The electronics housing under a drone's nose is open at the back, where the motor leads enter from a hollow frame member. The joint must keep out fertiliser dust and hose water.

Datum: the middle of the member's front face; x across, y up.
- The face is flat between y = -28 and +28; its edges are rounded beyond that.
- The housing's back wall stands 1.8 mm in front of it at the top and 2.4 mm at the bottom. The opening has its sill at y = -20 and reaches x = ±116 there, ±119 at the top. The wall goes on to about x = ±129. It is ASA, 2.5 mm thick, and runs 86 mm down from the sill to the housing's floor; one screw at each side, at x = ±137 and y = 8, holds it to the member.
- Lead grommets on the member reach x = ±117.5.
- A deck plate, screwed down at x = ±173, lies bare on the member, at y = 30, and covers the top. Another seal, lying flat, is stuck under it for the housing's rim: it fills y = 28.5 to 30, from x = ±119.5 outward.
- The housing is pushed up from below, then back against the member, and comes off for service. The seal must stay on the member.
- One per aircraft, 200 a year.

Three sides need a gasket and the deck plate covers the fourth, so the gasket is a U that runs up to meet the flat seal at y = 28.5. The two only touch there, and behind them the member's rounded edge leaves a gap of about 1 mm² on each side, which would let in water and dust. The bare joint between deck plate and member would leak too: a gap of 0.1 mm over the 239 mm between the corners is 24 mm². So once the U is on, and before the plate goes down, a 3 mm bead of silicone is laid along the member's top front edge, from x = -127 to 127. The plate presses it into the joint and into both corners.

Closed-cell EPDM foam suits a light plastic wall, since it seals at low pressure. A 3 mm sheet is squeezed by 40% at the top and 20% at the bottom, as long as the wall stays straight. It is self-adhesive, so it stays on the member when the housing comes away.

In the middle of the lower band the wall needs help to stay straight. At 20% the foam presses with some 20 kPa, or 0.14 N on each millimetre of the band, and the wall, free along its sill, would bow forward by about 5 mm under that. There is only 0.6 mm of squeeze to lose, so next to nothing would be left of it and a wavy wall would leak. So the housing's designer is asked for an aluminium angle of 20 x 20 x 2 mm, 250 mm long, bonded across the outside of this wall from y = -32 down, with its free leg pointing back under the member. That holds the bow to about 0.1 mm and the squeeze to 17%. In heat the ASA grows more than the aluminium and bows the wall forward by some 0.15 mm more for 35 K, which still leaves 12%. The housing still lacks this angle, and needs it before the gasket is made: without it the lower band leaks.

The sides run from x = 119.5 to 127, a 7.5 mm band that clears the grommets by 2 mm and lies wholly on the housing's wall. The lower band runs from y = -21 to -28: just under the sill, and no lower than the flat of the member. Rounded corners of 4 mm keep the band from tearing when it is peeled off its backing. A laser cuts it from sheet, so there is no cutting die to pay for.

The model, in build123d:

```python
"""Mouth gasket. Between the housing's back and the front member; y runs up."""

import math
from build123d import *

MEMBER_H = 60
FRAME_TOP = MEMBER_H / 2
HOUSING_W = 130
HOUSING_SILL = -20
SEAL_T = 1.5
GASKET_T = 3


def contour(*corners):
    """A face through the corners (x, y); a third number rounds that corner."""
    points, edges, ends = [Vector(c[0], c[1]) for c in corners], [], []
    for k, (corner, p) in enumerate(zip(corners, points)):
        back, on = (points[k - 1] - p).normalized(), (points[(k + 1) % len(points)] - p).normalized()
        radius, half = corner[2] if len(corner) > 2 else 0, math.radians(back.get_angle(on)) / 2
        ends.append((p + back * radius / math.tan(half), p + (back + on).normalized() * radius * (1 / math.sin(half) - 1), p + on * radius / math.tan(half)) if radius else (p, None, p))
    for (start, middle, end), (following, _, _) in zip(ends, ends[1:] + ends[:1]):
        if middle is not None:
            edges.append(Edge.make_three_point_arc(start, middle, end))
        if (following - end).length > 1e-5:
            edges.append(Edge.make_line(end, following))
    return Face(Wire(edges))


def mirrored(*half):
    """The corners of an outline that is symmetric about its y axis, from those with x > 0."""
    return [*half, *[(-c[0], *c[1:]) for c in reversed(half)]]


def prism(face, plane, start, end, mode=Mode.ADD):
    """Extrudes the face between two offsets of the plane."""
    extrude(plane.offset(start) * face, amount=end - start, dir=plane.z_dir, mode=mode)


top = FRAME_TOP - SEAL_T  # the ends touch the flat seal here; silicone fills the gap behind them
with BuildPart() as gasket:
    prism(contour(*mirrored((HOUSING_W - 3, top), (HOUSING_W - 3, 2 - FRAME_TOP, 4)), *mirrored((HOUSING_W - 10.5, top), (HOUSING_W - 10.5, HOUSING_SILL - 1, 4))[::-1]), Plane.XY, 0, GASKET_T)

result = gasket.part
```
